Design the fixed half of a folding arm's hinge for a spraying drone (1,200 a year). The datum is the fold axis, with x outward along the arm. Inboard, the part is held between two frame plates whose inner faces lie at z = ±19 and end at x = −39; cables keep it clear of x = −100. Outboard, the arm's knuckle has two cheeks, 7 to 11.9 mm each side of centre and 8 mm in radius, on two 5 × 12 mm steel pins that start 7 mm from centre. Its flat face, 39 mm across, stands at x = 10 in flight. The knuckle swings 85° down and must be stopped at both ends. A hand-turned locking sleeve, M42 × 2 inside from x = −33 to −20, then 39.8 mm clear and narrowing to 39.2 mm by x = 10, pulls the joint shut. The rotor lifts 98 N at x = 349. A 10 mm cable loom passes through, and everything gets wet.

The sleeve's thread and the loom's passage share the arm's axis, so I turn the block from bar and mill the rest. The material is 6061: the pins stay pressed in it for years in the wet, where 7075 could crack. Hard anodising protects the thread, which is worked by hand every day.

The body is 44 mm across, with flats at ±19 that seat on the plates and take four M4 threads each. It is bored 28 mm, narrowing to 23 mm under the thread. At the relief behind the thread, 37.6 mm outside, 98 N × 385 mm is 38 N m over 4,490 mm³, about 8 MPa.

The fork's gap is 24 mm, which leaves the cheeks 0.1 mm a side, and its root has 5.5 mm corners. Above the pins, the fork's square tips meet the knuckle's face and stop the arm when open. Below them it is cut away so that the knuckle can swing, and the sloping edge of that cut stops the arm at 85°.

The part in CadQuery (millimetres):

```python
"""Root block."""

import math
import cadquery as cq

FOLD = 85
BAY_H = 38
BLOCK_D, BLOCK_BACK, BLOCK_FRONT = 44, -87, -37
BLOCK_BORE, BLOCK_ROOM_D, BLOCK_ROOM_END = 23, 28, -40
LOCK_D = 42
LOCK_RELIEF_D = 37.6
LOCK_FROM = -34
FORK_ROOT = -21
FORK_D, FORK_GAP, FORK_NOSE, FORK_CORNER = 39, 24, 10, 5.5
BLOCK_TOP_SCREWS = [(x, y) for x in (-70, -46) for y in (-7, 7)]
BLOCK_FOOT_SCREWS = [(x, y) for x in (-80, -63) for y in (-7, 7)]
PIN_D = 5


def polar(radius, angle):
    return radius * math.cos(math.radians(angle)), radius * math.sin(math.radians(angle))


FORK_TIP = FORK_NOSE - 0.02
BLOCK_OUTSIDE = [(BLOCK_D - 1, BLOCK_BACK), (BLOCK_D, BLOCK_BACK + 0.5), (BLOCK_D, BLOCK_FRONT - 0.5), (BLOCK_D - 1, BLOCK_FRONT), (LOCK_D, BLOCK_FRONT), (LOCK_D, FORK_ROOT - 1.5),
                 (FORK_D, FORK_ROOT), (FORK_D, FORK_TIP - 1), (FORK_D - 1, FORK_TIP)]
PIN_SEAT_D, FLATS_END = PIN_D - 0.02, LOCK_FROM - 0.3
BLOCK_INSIDE = [(BLOCK_ROOM_D + 2, BLOCK_BACK), (BLOCK_ROOM_D, BLOCK_BACK + 1), (BLOCK_ROOM_D, BLOCK_ROOM_END), (BLOCK_BORE, BLOCK_ROOM_END + 2.5), (BLOCK_BORE, FORK_TIP)]


def fork_gap():
    start = FORK_ROOT + 0.5
    return (
        cq.Workplane("XY")
        .box(FORK_TIP + 14 - start, FORK_GAP, 2 * BLOCK_D, centered=(False, True, True))
        .edges("|Z")
        .fillet(FORK_CORNER)
        .translate((start, 0, 0))
    )


def fork_relief():
    """Room for the knuckle to swing down. The square tip above it is the open stop, the sloping edge the folded stop."""
    root, (tx, tz) = FORK_ROOT + 0.5, polar(FORK_TIP, -FOLD)
    heel = (root, tz - (tx - root) / math.tan(math.radians(FOLD)))
    return (
        cq.Workplane("XZ", origin=(0, BLOCK_D, 0))
        .moveTo(FORK_TIP, 0)
        .lineTo(FORK_TIP, 7)
        .lineTo(FORK_TIP + 14, 7)
        .lineTo(FORK_TIP + 14, -30)
        .lineTo(root, -30)
        .lineTo(*heel)
        .lineTo(tx, tz)
        .threePointArc(polar(FORK_TIP, -FOLD / 2), (FORK_TIP, 0))
        .close()
        .extrude(2 * BLOCK_D)
        .edges("|Y")
        .edges(cq.selectors.NearestToPointSelector((heel[0], 0, heel[1])))
        .fillet(FORK_CORNER)
    )


# profile of (diameter, place along the axis)
profile = [*BLOCK_OUTSIDE, *BLOCK_INSIDE[::-1]]
root = (
    cq.Workplane("XZ")
    .polyline([(s, d / 2) for d, s in profile])
    .close()
    .revolve(360, (0, 0, 0), (1, 0, 0))
)

groove = (
    cq.Workplane("YZ", origin=(BLOCK_FRONT, 0, 0))
    .circle(BLOCK_D / 2)
    .circle(LOCK_RELIEF_D / 2)
    .extrude(LOCK_FROM - BLOCK_FRONT)
)
root = root.cut(groove)

for z in (BAY_H / 2, -BAY_H / 2 - 10):
    flat = (
        cq.Workplane("XY")
        .box(FLATS_END - BLOCK_BACK, 2 * BLOCK_D, 10, centered=(False, True, False))
        .translate((BLOCK_BACK, 0, z))
    )
    root = root.cut(flat)

root = root.cut(fork_gap()).cut(fork_relief())

pin_seat = cq.Workplane("XZ", origin=(0, FORK_D, 0)).circle(PIN_SEAT_D / 2).extrude(2 * FORK_D)
top_screws = cq.Workplane("XY").pushPoints(BLOCK_TOP_SCREWS).circle(4 / 2).extrude(BAY_H)
foot_screws = cq.Workplane("XY").pushPoints(BLOCK_FOOT_SCREWS).circle(4 / 2).extrude(-BAY_H)

result = root.cut(pin_seat).cut(top_screws).cut(foot_screws)
```
